The last gear of a robot's roll axis turns the hollow spindle that carries the forearm. Any play here appears in full at the tool.

- Spindle: seat 62.09 mm in diameter and 15 mm long, against an 86 mm collar. The spindle is bored to 46 mm. A key 8 mm wide and 12 mm long stands 3 mm proud.
- Driving pinion: 17 teeth, module 1.5, 20°, 13 mm wide, hardened. Reduction 5:1, centres 76.5 mm. At assembly the pinion can be moved a few hundredths closer.
- Torque: 80 N m lasting, 160 N m peak, reversing.
- Travel: 200° each way, in an oil bath.
- Quantity: 300 a year.

Five times 17 gives 85 teeth and 130.5 mm over the tips. At the 160 N m peak the tooth force is 160 / 0.06375 = 2,510 N. The flanks then see about 1,430 MPa, which only a hardened case bears. So: 16MnCr5, hobbed, case-hardened and ground, in a disc as wide as the pinion.

A key alone would let the gear rock as torque reverses. The 62 mm bore is therefore shrunk onto the spindle with 0.09 mm of interference. Even on a hollow shaft that gives about 60 MPa of pressure and some 560 N m of grip. The keyway is there in case the fit lets go.

The teeth are thinned by just 0.015 mm. The centres can be closed at assembly, so the gear need not carry backlash for their error.

The part in CadQuery (millimetres):

```python
"""Roll gear."""

import math
import cadquery as cq

GROUND = 0.01
SPINDLE_SEAT = 62

module, teeth, start, end, thinned = 1.5, 85, 194, 207, GROUND
key_width, key_height, key_sunk = 8, 7, 4  # DIN 6885
bore = SPINDLE_SEAT


def polar(radius, angle):
    return radius * math.cos(math.radians(angle)), radius * math.sin(math.radians(angle))


def half_tooth(radius):
    """Half the angle that a 20 degree involute tooth takes at a radius."""
    pressure = math.radians(20)
    roll = math.acos(min(module * teeth / 2 * math.cos(pressure) / radius, 1))
    return math.degrees((math.pi / 2 - thinned) / teeth + math.tan(pressure) - pressure - math.tan(roll) + roll)


def flank(tooth, way, radius):
    return polar(radius, tooth * 360 / teeth + way * half_tooth(radius))


def toothed():
    """Involute teeth, the first centred on +x."""
    root, outside = module * (teeth / 2 - 1.25), module * (teeth / 2 + 1.1)
    middle = root + (outside - root) * 0.45
    outline = cq.Workplane("XY", origin=(0, 0, start)).moveTo(*flank(0, -1, root))
    for k in range(teeth):
        if k:
            outline = outline.lineTo(*flank(k, -1, root))
        outline = (
            outline.threePointArc(flank(k, -1, middle), flank(k, -1, outside))
            .lineTo(*flank(k, 1, outside))
            .threePointArc(flank(k, 1, middle), flank(k, 1, root))
        )
    return outline.close().extrude(end - start)


tip = round(module * (teeth + 2), 2)
keyway_reach = round(bore / 2 + key_height - key_sunk + 0.2, 2)

disc = (
    cq.Workplane("XY", origin=(0, 0, start))
    .circle(tip / 2)
    .circle(bore / 2)
    .extrude(end - start)
    .edges("%CIRCLE")
    .chamfer(0.3)
)
keyway = cq.Workplane("XY", origin=(0, 0, start)).box(
    keyway_reach, key_width, end - start, centered=(False, True, False)
)

result = disc.cut(keyway).intersect(toothed())
```
